People work a hand pump by this bar, 60 cycles a minute, often with wet hands. Lengths are from its middle.

- It passes through two bronze eyes, bored 20.5 mm and about 12 mm wide, centred 45.5 mm to either side.
- Each eye has a hole in its back for a screw, 2.5 × 16 mm, whose head sits 13.75 mm from the bar's axis. The screws must hold the bar against turning and sliding.
- Force: 150 N, up or down, between the eyes.
- It should feel warm and dry, and suit a polished metal pump in an old house.
- It goes in endways after the eyes are fitted.
- Quantity: 1,500 a year.

Wood is kinder to the hand than metal and suits the setting. I choose teak, which stands damp, turned with the grain along the bar.

The diameter is 20.2 mm, so it slides through the 20.5 mm eyes. With 150 N in the middle of the 91 mm span, the moment is 150 × 91 / 4 = 3.4 Nm and the stress about 4 MPa, low for teak.

The bar is 172 mm long and runs well past both eyes. Its ends are rounded to 2 mm.

Two pilot holes, 1.8 mm across, stop the screws from splitting the wood. They sit at the eyes, away from the greatest bending. Measured from the screw head they are 17 mm deep, 1 mm more than the screw, so it pulls up before it bottoms.

The part in CadQuery (millimetres):

```python
"""Grip."""

import cadquery as cq

EYE_X = 45.5
EYE_D = 28
EYE_BORE = 20.5
GRIP_D = EYE_BORE - 0.3
GRIP_L = 172
GRIP_END = 2
SCREW_L = 16
SCREW_PILOT = 1.8
SCREW_Y = EYE_D / 2 - 0.25


def drilled(d, z0, z1):
    """The room that a drill leaves from z0 up to z1, and its point."""
    return (
        cq.Workplane("XZ")
        .polyline([(0, z0), (d / 2, z0), (d / 2, z1), (0, z1 + 0.3 * d)])
        .close()
        .revolve(360, (0, 0, 0), (0, 1, 0))
    )


grip = (
    cq.Workplane("XY")
    .circle(GRIP_D / 2)
    .extrude(GRIP_L / 2, both=True)
    .edges("%CIRCLE")
    .fillet(GRIP_END)
)

screw_hole = drilled(SCREW_PILOT, 0, SCREW_L + 1).rotate((0, 0, 0), (1, 0, 0), 90)
for z in (-EYE_X, EYE_X):
    grip = grip.cut(screw_hole.translate((0, SCREW_Y, z)))

result = grip
```
